Things must not slide off the sides of a trolley's two shelves. Each side needs a guard, which makes 1,600 a year.

Datum: the shelf's upper face, midway between the guard's two fixings.

- Fixings: 254.5 mm to either side. Each has an M5 collar, tapped from 7 mm below the face to 0.5 mm above it, with a 5.4 mm mouth up to 2 mm above. A nut from below is tapped from 8 to 15.3 mm below the face.
- Must stop items 40 mm tall, and rise no more than 50 mm.
- A cloth must pass underneath.
- Outward push: 40 N at mid-length, with no lasting bend. Each fixing resists twist up to about 1.8 Nm (estimated).
- Daily disinfectant.

One length of wire, bent down at both ends, leaves the shelf open to a cloth and can be threaded straight into the fixings. At 5 mm diameter it takes an M5 thread without turning down.

The 40 N push would give 40 x 509 / 4 = 5.1 Nm with free ends. The fixings take off 1.8 Nm, leaving 3.3 Nm, or about 270 MPa. Bright-drawn low-carbon steel, C10C, yields at about 350 MPa and still bends cold. In 4 mm wire the stress would pass 500 MPa.

The wire's centre is 38 mm above the shelf, so it spans 35.5 to 40.5 mm: low enough to catch a 40 mm item and well under the height limit. The legs go 14 mm into the board, which gives 6 mm in the nut and stops 1.3 mm short of the end of its thread.

Bends have a 6 mm centre-line radius, and the leg ends are chamfered to start the thread. The wire is powder coated with the threads masked.

The part in OpenSCAD (millimetres):

```openscad
// Side rail. The leg ends lie on z = 0, so the shelf's upper face is at z = 14.

$fn = 96;

SHELF_DEPTH = 560;
WIRE_D = 5;
RAIL_BEND_R = 6;  // on the centre line
RAIL_HEIGHT = 38;  // shelf to the wire's centre
RAIL_INSET = 15;  // from the shelf's edge
RAIL_STAGGER = 10.5;  // the legs stand this much further in from the front and back edges
RAIL_DEPTH = 14;  // of the legs in the board
RAIL_RISE = RAIL_HEIGHT + RAIL_DEPTH;
SIDE_RAIL_SPAN = SHELF_DEPTH - 2 * (RAIL_INSET + RAIL_STAGGER);
CHAMFER = 0.5;
eps = 0.01;

// A length of wire standing on z = 0, its lower end chamfered.
module leg(height, d, chamfer) {
    rotate_extrude()
        polygon([
            [0, 0],
            [d / 2 - chamfer, 0],
            [d / 2, chamfer],
            [d / 2, height],
            [0, height]
        ]);
}

// An upside-down U of wire in the XZ plane, its ends on z = 0.
module arch(span, rise, radius, d, chamfer) {
    for (side = [0, 1])
        mirror([side, 0, 0]) {
            translate([span / 2, 0, 0])
                leg(rise - radius + eps, d, chamfer);
            translate([span / 2 - radius, 0, rise - radius])
                rotate([90, 0, 0])
                    rotate_extrude(angle = 90)
                        translate([radius, 0])
                            circle(d = d);
        }
    translate([0, 0, rise])
        rotate([0, 90, 0])
            cylinder(h = span - 2 * radius + 2 * eps, d = d, center = true);
}

arch(SIDE_RAIL_SPAN, RAIL_RISE, RAIL_BEND_R, WIRE_D, CHAMFER);
```
